Core of a keyed drill chuck; 3,000 a year. Measure rearward from its front face.

- Three jaws, 10.96 mm rods 64.5 mm long, converge forward at 15°, their axes 6.2 mm from centre at the face. Tips travel from 24.3 mm ahead to 1.45 mm behind, where the tails must stop. Each presses outward with 7.1 kN.
- A split threaded ring turns round them at 28 to 41 mm: 50 mm outside, bore 32 mm at its front and widening at 15°. It pushes back with 11.1 kN.
- A turning sleeve has bores of 43.06 mm at 22 to 27.6 mm, and 51.06 mm at 41 to 55 and 65.5 to 67.3 mm.
- Arbor taper: 20.60 mm at 72.9 mm, narrowing 0.05325 per mm over 30.96 mm. Its shoulder stands at 80.5 mm. Punch or wedges must part it.
- Key pilot: 7.94 mm, radial, at 16 mm.
- Drill shanks up to 16 mm enter at least 28 mm.

The jaw bores decide this piece. At 11 mm they leave walls of 2.1 mm at the face and 1.55 mm at the back of the land, so I use 16MnCr5: a hard case for the sliding faces over a tough core. It is turned, and the bores are drilled in the solid before the groove and relief cut across them.

The groove runs from 27.8 to 41 mm, which gives the ring 0.2 mm of end play. Its rear wall takes the thrust. The sleeve runs on a 43 mm nose and on a land and flange of 51 mm. Between land and flange a relief down to 30 mm across gives the tails room, and it ends at 65 mm, where they stop.

The throat is 16.5 mm wide and 30 mm deep, so its floor supports a large shank. A 10 mm hole goes on to the arbor for a punch. That punch must part the taper: the slot across the collar, 19.5 mm wide and 6.3 mm deep, is for arbors with a driver, and forked wedges can't enter it round an arbor 20.6 mm thick. Three 8 mm keyholes sit between the jaws.

The part in build123d (millimetres):

```python
"""Body."""

from math import copysign, cos, radians, tan
from build123d import *

JT3_D = 20.6
JT3_TAPER = 0.05325
CHAMFER = 0.5
FILLET = 0.6
JAWS, JAW_D, JAW_ANGLE = 3, 11, 15
JAW_CIRCLE = 6.2  # radius at which the jaw bores leave the nose face
JAW_PLAY, JAW_LENGTH = 0.04, 64.5
GRIP_SHUT, GRIP_OPEN = 2.6, 16.4  # between the lands at the two stops
OUT_SHUT = 24.3
SLOPE, COS = tan(radians(JAW_ANGLE)), cos(radians(JAW_ANGLE))
JAW_R = (JAW_D - JAW_PLAY) / 2
SPREAD = (GRIP_OPEN - GRIP_SHUT) / 2
OUT_OPEN = OUT_SHUT - SPREAD / SLOPE
NUT_FRONT = 28
NUT_REAR = 41
NUT_PLAY = 0.2
BODY_LENGTH, FACE_D, NOSE_D, NOSE_CONE = 79.2, 28, 43, 7.5
FLANGE_D, FLANGE_REAR, COLLAR_D, COLLAR_FRONT, COLLAR_CHAMFER = 51, 69.3, 41, 72.3, 0.8
DRIVE_SLOT_W, DRIVE_SLOT_DEPTH, DRIVE_SLOT_R = 19.5, 6.3, 0.5
KEY_D, KEY_Z, KEY_SINK = 8, 16, 9.2  # for the 7.94 pilot of a K3 key
KEY_DEPTH = 8
THROAT_D, THROAT_DEPTH = 16.5, 30
KNOCK_OUT_D = 10  # for the punch that drives the arbor out, bearing on the face round its centre hole
GROOVE_D, GROOVE_FLAT = 31, 4  # floor of the nut's groove at its front
RELIEF_D, RELIEF_FRONT = 30, 45  # room for the jaw tails
SOCKET_DRILL, SOCKET_DEPTH, COLLAR_BORE = 19, 33, 24
CARBIDE_POINT, HSS_POINT = 140, 118
GROOVE_FRONT = NUT_FRONT - NUT_PLAY
SOCKET_MOUTH = BODY_LENGTH - DRIVE_SLOT_DEPTH
RELIEF_REAR = (JAW_LENGTH + (JAW_R - CHAMFER) * SLOPE) * COS - OUT_OPEN  # the tails stop here


def jt3(depth, over=0.0):
    """Radius of the chuck taper at a depth below its gauge line."""
    return (JT3_D + over - JT3_TAPER * depth) / 2


def point(d, angle):
    """Length of a drill's point."""
    return d / 2 / tan(radians(angle / 2))


def rounded(a, corner, b, radius=FILLET):
    """The two points of an outline that round the corner between a and b."""
    u, v = [(Vector(p) - Vector(corner)).normalized() for p in (a, b)]
    first, second = [Vector(corner) + way * radius / tan(radians(u.get_angle(v) / 2)) for way in (u, v)]
    return [(first.X, first.Y), (second.X, second.Y, copysign(radius, u.cross(v).Z))]


def jaw_seat(out):
    """Where a jaw lies in the bore on +x when its tip stands so far out of the nose."""
    return Location((JAW_CIRCLE - out * SLOPE, 0, -out), (0, JAW_ANGLE, 0))


def section(outline):
    """An outline as a face in a plane through z."""
    with BuildSketch(Plane.XZ) as sketch:
        with BuildLine():
            for a, b in zip(outline, outline[1:] + outline[:1]):
                if len(b) > 2:
                    RadiusArc(a[:2], b[:2], b[2])
                else:
                    Line(a[:2], b)
        make_face()
    return sketch.sketch


def turned(outline):
    """The solid that an outline sweeps about z."""
    with BuildPart() as part:
        revolve(section(outline), Axis.Z)
    return part.part


BODY_NOSE = [(FACE_D / 2, 0), (NOSE_D / 2, NOSE_CONE), (NOSE_D / 2, GROOVE_FRONT)]
GROOVE_KNEE = (GROOVE_D / 2, GROOVE_FRONT + GROOVE_FLAT)
THRUST_ROOT, THRUST_RIM = (GROOVE_D / 2 + (NUT_REAR - GROOVE_KNEE[1]) * SLOPE, NUT_REAR), (FLANGE_D / 2 - CHAMFER, NUT_REAR)
BODY_GROOVE = [*rounded(BODY_NOSE[-1], (GROOVE_D / 2, GROOVE_FRONT), GROOVE_KNEE), GROOVE_KNEE,
               *rounded(GROOVE_KNEE, THRUST_ROOT, THRUST_RIM), THRUST_RIM, (FLANGE_D / 2, NUT_REAR + CHAMFER)]
RELIEF = [(FLANGE_D / 2, RELIEF_FRONT), (RELIEF_D / 2, RELIEF_FRONT), (RELIEF_D / 2, RELIEF_REAR), (FLANGE_D / 2 - CHAMFER, RELIEF_REAR)]
BODY_RELIEF = [RELIEF[0], *rounded(*RELIEF[:3]), *rounded(*RELIEF[1:]), RELIEF[3], (FLANGE_D / 2, RELIEF_REAR + CHAMFER)]
BODY_COLLAR = [(FLANGE_D / 2, FLANGE_REAR), (COLLAR_D / 2, COLLAR_FRONT), (COLLAR_D / 2, BODY_LENGTH - COLLAR_CHAMFER),
               (COLLAR_D / 2 - COLLAR_CHAMFER, BODY_LENGTH)]
JT3_RUN_OUT = (JT3_D - SOCKET_DRILL) / JT3_TAPER
BODY_SOCKET = [(COLLAR_BORE / 2, BODY_LENGTH), (COLLAR_BORE / 2, SOCKET_MOUTH + FILLET),
               (COLLAR_BORE / 2 - FILLET, SOCKET_MOUTH, FILLET), (jt3(0) + CHAMFER, SOCKET_MOUTH),
               (jt3(CHAMFER), SOCKET_MOUTH - CHAMFER), (SOCKET_DRILL / 2, SOCKET_MOUTH - JT3_RUN_OUT)]
BODY_THROAT = [(KNOCK_OUT_D / 2, THROAT_DEPTH), (THROAT_D / 2 - FILLET, THROAT_DEPTH), (THROAT_D / 2, THROAT_DEPTH - FILLET, FILLET), (THROAT_D / 2, 0)]
JAW_BORE_DEPTH = (RELIEF_D / 2 - JAW_CIRCLE + JAW_D / 2 * COS) / (SLOPE * COS) + 1  # to where it has left the relief's floor

bottom = SOCKET_MOUTH - SOCKET_DEPTH
drilled = [(SOCKET_DRILL / 2, bottom), (KNOCK_OUT_D / 2, bottom - point(SOCKET_DRILL - KNOCK_OUT_D, CARBIDE_POINT))]
keyhole = turned([(0, 0), (KEY_SINK / 2, 0), (KEY_D / 2, (KEY_SINK - KEY_D) / 2), (KEY_D / 2, KEY_DEPTH), (0, KEY_DEPTH + point(KEY_D, HSS_POINT))])
with BuildPart() as body:
    add(turned(BODY_NOSE + BODY_GROOVE + BODY_RELIEF + BODY_COLLAR + BODY_SOCKET + drilled + BODY_THROAT))
    with PolarLocations(0, JAWS), Locations(jaw_seat(0) * Pos(Z=JAW_BORE_DEPTH)):  # jaw bores
        Cylinder(JAW_D / 2, JAW_BORE_DEPTH + JAW_D, align=(Align.CENTER, Align.CENTER, Align.MAX), mode=Mode.SUBTRACT)
    with PolarLocations(NOSE_D / 2, JAWS, 180 / JAWS), Locations(Location((0, 0, KEY_Z), (0, -90, 0))):  # keyholes
        add(keyhole, mode=Mode.SUBTRACT)
    with BuildSketch(Plane.YZ), Locations((0, BODY_LENGTH)):  # drive slot, which this arbor leaves unused
        RectangleRounded(DRIVE_SLOT_W, 2 * DRIVE_SLOT_DEPTH, DRIVE_SLOT_R)
    extrude(amount=COLLAR_D, both=True, mode=Mode.SUBTRACT)

result = body.part
```
